Between a tilting display's two drums lie a servo and two fixed arms. They need a cover that keeps fingers out and looks like part of the hinge. Datum: the hinge axis, middle of the hinge; mm.

- Arms: round ends of radius 21.5, outer faces at x ±35. M3 threads face forward at x ±32, height 31.
- Drums: radius 24, inner faces at x ±38.5; they turn with the display.
- Display: hangs from the drums and runs across below the hinge; its top edge comes within 25 of the axis at every tilt.
- On the right, a servo horn, 26 across, joins arm and drum. It is already in place when the cover goes on from the front. A 19.5 axle follows on the left.
- The column's front face lies 25 behind the axis, with an opening 78 wide and 50 high round the arms.
- A camera frame starts 43 above the axis.
- Hands and wiping; no other load.

Make 120 a year.

The drums set the shape: a barrel of the same 24 mm radius fills the space between them and reads as one cylinder. It is 75.6 mm wide, which leaves 0.7 mm to each turning drum. The display's top edge passes 1 mm from it.

The inside clears the arms by 0.3 mm. That leaves a round wall of 2.2 mm and end walls of 2.5 mm. Where the barrel's top meets the back plate, a groove over the arms thins the wall to 1.3 mm. This is thin but enough for a part that only meets hands. Printing in nylon powder makes this closed form without a mould.

The horn is already there, so each end wall has a slot 28 mm wide that runs from the axis to the back. The cover slides straight on over it.

A 2.5 mm plate lies on the column, from 30 mm below the axis to 38 mm above, and overlaps the opening there. It can't be wider than the barrel, because the drums pass 1 mm from the column's face. A slit of 1.2 mm stays at each side. Two 3.4 mm holes take the screws.

CAD program (CadQuery, mm):

```python
"""Hinge cover."""

import cadquery as cq


def pair(x, y):
    return [(x, y), (-x, y)]


CLEAR = {3: 3.4, 4: 4.5, 5: 5.5, 6: 6.6}  # clearance holes
PRINT_WALL = 2.5
FIT = 0.3
FRONT_Y = 139
HINGE_Y = 164
DRUM_R = 24
EAR_X = 38.5
HORN_D = 26
CHEEK_X = 29
CHEEK_T = 6
CHEEK_R = 21.5
CHEEK_TOP = 38
COVER_SCREW = 31

back, half, inner = FRONT_Y - HINGE_Y, EAR_X - 0.7, CHEEK_X + CHEEK_T + FIT
screws = pair(CHEEK_X + CHEEK_T / 2, COVER_SCREW)


def drum(r, width):
    """A round nose about the hinge axis, running straight to the back."""
    return (
        cq.Workplane("YZ")
        .moveTo(back, -r)
        .lineTo(0, -r)
        .threePointArc((r, 0), (0, r))
        .lineTo(back, r)
        .close()
        .extrude(width, both=True)
    )


plate = cq.Workplane("XY", origin=(0, back, -DRUM_R - 6)).box(
    2 * half, PRINT_WALL, CHEEK_TOP + DRUM_R + 6, centered=(True, False, False)
)
slot = cq.Workplane("XY", origin=(0, back, CHEEK_R)).box(
    2 * inner, 4, 1.2, centered=(True, False, False)
)
cover = (
    plate.union(drum(DRUM_R, half))
    .cut(drum(CHEEK_R + FIT, inner))
    .cut(drum(HORN_D / 2 + 1, half))
    .cut(slot)
)
cover = cover.cut(
    cq.Workplane("XZ", origin=(0, back, 0))
    .pushPoints(screws)
    .circle(CLEAR[3] / 2)
    .extrude(-PRINT_WALL)
)

result = cover
```
